Four of these guide and hold down a sliding plate on a plastic magazine body; we need 9,600 a year. Take the plate's underside as datum. The plate is 3 mm thick. From its top it has an oval recess 13.5 x 5.8, 1.5 deep, and below that a 5.2 mm square hole with 0.6 corners. The body's top wall lies directly under the plate and is 3.5 thick. Its slot is 5.15 wide at the bottom, 5.22 at the top, and long enough for 6 mm of travel.

Under the wall runs a washer, 8 across and 0.8 thick, on a 2.2 x 6 tapping screw driven from below. The plate needs 0.2 mm of lift so that it slides freely. A 10 N pull on a nozzle lifts the plate, and a spring pushes sideways on one key with up to 5 N. It runs dry, and static must pass from plate to body.

At 9,600 a year this is a moulded piece. Dissipative PP slides dry on the body and lets static through.

The oval head is 13.58 x 5.88, which gives 0.08 mm of press in the recess. Its shape also stops the key from turning while the screw is driven. It is 1.5 thick and ends flush with the plate.

The square stem is 5 mm at the plate's underside and narrows by 0.6 degrees of draft toward its end. In the slot that leaves about 0.11 mm a side. It reaches 3.7 below the plate: 3.5 for the wall and 0.2 for the lift. The washer tightens against the stem's end, so the screw can't clamp the plate.

A 1.7 pilot runs 5.8 deep, enough for the 5.2 mm of screw beyond the washer, and stops 0.9 short of the top, which stays closed.

The model, in CadQuery:

```python
"""Guide key."""

import cadquery as cq

MAG_H = 8
DRAFT = 0.6
CEILING = 4.5
PLATE_T = 3
KEY_L = 13.5
KEY_W = 5.8
KEY_T = 1.5
KEY_PRESS = 0.08
STEM = 5
STEM_R = 0.6
KEY_PILOT = 1.7
KEY_SKIN = 0.9
FOOT_PLAY = 0.2
STEM_H = MAG_H - CEILING + FOOT_PLAY

key = (
    cq.Workplane("XY", origin=(0, 0, PLATE_T - KEY_T))
    .slot2D(KEY_L + KEY_PRESS, KEY_W + KEY_PRESS)
    .extrude(KEY_T)
)

stem = cq.Sketch().rect(STEM, STEM).vertices().fillet(STEM_R)
upper_stem = cq.Workplane("XY").placeSketch(stem).extrude(PLATE_T - KEY_T, taper=-DRAFT)
lower_stem = cq.Workplane("XY").placeSketch(stem).extrude(-STEM_H, taper=DRAFT)

pilot = (
    cq.Workplane("XY", origin=(0, 0, PLATE_T - KEY_SKIN))
    .circle(KEY_PILOT / 2)
    .extrude(-(PLATE_T + STEM_H))
)

result = key.union(upper_stem).union(lower_stem).cut(pilot)
```
